A track is tightened by an M8 jack bolt that pushes against a fixed abutment on the track's frame. Distances are from the track's middle plane. The bolt lies lengthwise at 87 mm on the hull side, in the gap between the frame's inner plate (60 to 64 mm) and the hull wall at 100 mm. The frame's outer plate has its inner face 60 mm out on the other side. Both plates are 4 mm steel and can hold the abutment. The bolt normally pushes with 0.74 kN, and with 2.7 kN if the idler's clamps slip. Wet and muddy. 40 a year.

A lug on the inner plate alone would twist that 4 mm sheet, because the bolt pushes 25 mm to one side of it. I use a bar that crosses the whole frame: it passes through the inner plate and butts against the outer one, so the plates hold it as a lever.

The bar is 156 mm long. It ends at 96 mm, past the bolt and 4 mm short of the hull. The section is 40 × 12 mm, with the 12 mm along the push. At the inner plate the moment is 2,700 × 25 = 68 N m, which gives 70 MPa. The outer end has to hold back only about 0.55 kN.

Two M6 threads, 26 mm apart in that end, fix the bar and keep it from turning. C45 resists the bolt's tip digging in. Bright flat bar is sawn, drilled and tapped; its faces need no machining.

CAD program (build123d, mm):

```python
"""Tension block."""

import math
from build123d import *

PITCH = {2: 0.4, 2.5: 0.45, 3: 0.5, 4: 0.7, 5: 0.8, 6: 1, 8: 1.25, 10: 1.5, 12: 1.5, 16: 1.5, 27: 2}
PLATE_IN = 60
TENSION_Y, TENSION_Z, TENSION_SCREWS, TENSION_BAR = -350, 290, 26, (40, 12)
JACK_END = 96
TENSION_HOLES = [(TENSION_Y, TENSION_Z + s * TENSION_SCREWS / 2) for s in (-1, 1)]
UNDER = (Align.CENTER, Align.CENTER, Align.MAX)


def facing(origin, normal, x_dir):
    return Plane(origin, x_dir, normal)


def holes(plane, points, d, depth):
    with Locations(plane), Locations(*points):
        Cylinder(d / 2, depth, align=UNDER, mode=Mode.SUBTRACT)


def tap_drill(d):
    return math.ceil(round((d - PITCH[d]) * 10, 3)) / 10


def tapped(plane, points, d, depth, drilled=None):
    """Blind threads, drilled so deep, or else two pitches deeper."""
    holes(plane, points, d, depth)
    holes(plane, points, tap_drill(d), drilled or depth + 2 * PITCH[d])


def block(x0, x1, y0, y1, z0, z1, mode=Mode.ADD):
    with Locations(((x0 + x1) / 2, (y0 + y1) / 2, (z0 + z1) / 2)):
        Box(abs(x1 - x0), abs(y1 - y0), abs(z1 - z0), mode=mode)


height, thick = TENSION_BAR
with BuildPart() as bar:  # it passes through the inner plate, and the jack bolt bears on that end
    block(-JACK_END, PLATE_IN, -height / 2, height / 2, -thick / 2, thick / 2)
    tapped(facing((PLATE_IN, 0, 0), (1, 0, 0), (0, 1, 0)), [(z - TENSION_Z, 0) for _, z in TENSION_HOLES], 6, 14)

result = bar.part
```
